Neighbouring rollers in a crossed roller bearing must not rub on each other. Please design the spacer that goes between them: thirty per bearing, 90,000 a year.

The rollers are 5 in diameter and 4.8 long, and each one's axis is crossed at about 90 degrees to the next. Take the midpoint of the shortest line between two rollers as the datum. Along that line the gap between their surfaces is 0.822. The raceway round them is a square channel, 5 x 5, whose sides lie parallel to the rollers' axes. Its centre lies 0.45 off the datum, along its diagonal.

Over the full ring of thirty, the total slack should be between 0.3 and 0.7. No spacer may drop out of place when all the slack gathers at one spot. The bearing runs in grease at up to 55 rpm.

At 90,000 a year this small piece is injection moulded, in PA6, which slides well on greased steel. The mould parts at the middle, so each half forms one pocket.

The web is 0.8 thick. In a gap of 0.822 it leaves 0.022 per place, or 0.66 round the full ring. Its tolerance adds up thirty times, so the pieces are sorted by web thickness.

Each face has a cylindrical pocket, 5.1 in diameter, for a 5 mm roller. The two pockets lie crosswise, as the rollers do. The piece is 2.4 long, which makes each pocket 0.8 deep. That is more than the 0.66 of slack, so a spacer stays held even when all of it gathers beside one roller.

Outside it is 4 x 4 with rounded corners. Though 0.45 off centre, its middle still clears the channel's nearer sides by 0.5 - 0.45 × 0.71 ≈ 0.2.

The model, in FreeCAD:

```python
"""Separator. z runs along the raceway; the two pockets lie crosswise, one for each neighbour."""

import FreeCAD as App
import Part
from FreeCAD import Vector

SEPARATOR_W, SEPARATOR_L, SEPARATOR_WEB, POCKET_D = 4, 2.4, 0.8, 5.1  # each pocket is deeper than the whole set's slack

separator = Part.makeBox(SEPARATOR_W, SEPARATOR_W, SEPARATOR_L,
                         Vector(-SEPARATOR_W / 2, -SEPARATOR_W / 2, -SEPARATOR_L / 2))
upright = [e for e in separator.Edges if abs(e.CenterOfMass.z) < 1e-6]
separator = separator.makeFillet(0.8, upright)

for side, lying in ((1, Vector(1, 0, 0)), (-1, Vector(0, -1, 0))):
    centre = Vector(0, 0, side * (SEPARATOR_WEB + POCKET_D) / 2)
    pocket = Part.makeCylinder(POCKET_D / 2, 2 * SEPARATOR_W, centre - lying * SEPARATOR_W, lying)
    separator = separator.cut(pocket)

result = separator.removeSplitter()
Part.show(result)
```
